- Leads the tip of a pallet truck's fork up on to a pallet's bottom board, ahead of the larger load roller.
- Pin: steel, Ø11.8, fixed, its axis 32 above the floor.
- Lugs on both sides: inner faces 52 apart.
- Bottom boards: up to 22 thick, with square edges, met at up to 0.25 m/s.
- Load roller: axle 145 nearer the heel. It has to climb the same board next. The truck's front wheel is 1,230 from this pin.
- Load: about 150 N of empty fork weight on each roller. Loaded pallets never rest on this roller.
- Dusty concrete, splinters and grit; no lubrication.
- Number needed: 400 a year.

The diameter is a trade between lift and push. At Ø40 the roller clears the floor by 12 and meets a 22 board 10 below its axis. The push is then tan 60°, or 1.7 times the weight: 260 N. It lifts the tip by 10. On boards 120 wide or more it still stands on top when the load roller arrives, and cuts that roller's step from 22 to about 13.

A Ø50 roller would lift 15, but it meets the edge more steeply and needs 2.3 times the weight.

Acetal runs dry on a steel pin. The contact force of 150/cos 60° = 300 N spreads over 12 × 50 mm, only 0.5 MPa, so no bearing or bush is needed. The roller is turned from bar in one simple shape.

It is 50 wide, with 1 mm to each lug. The 12.2 bore leaves 0.4 on the pin, so some grit does not lock it. The outer edges have 2 mm chamfers.

The part in OpenSCAD (millimetres):

```openscad
// Entry roller.

$fn = 96;

ENTRY_D = 40;
ENTRY_W = 50;
ENTRY_PIN_D = 12;

half = ENTRY_W / 2;
bore_r = (ENTRY_PIN_D + 0.2) / 2;
bore_chamfer = 0.5;
rim_chamfer = 2;

// Half the section of the roller, as radius and z.
module section() {
    polygon([
        [bore_r + bore_chamfer, -half],
        [ENTRY_D / 2 - rim_chamfer, -half],
        [ENTRY_D / 2, -half + rim_chamfer],
        [ENTRY_D / 2, half - rim_chamfer],
        [ENTRY_D / 2 - rim_chamfer, half],
        [bore_r + bore_chamfer, half],
        [bore_r, half - bore_chamfer],
        [bore_r, -half + bore_chamfer]
    ]);
}

rotate_extrude() section();
```
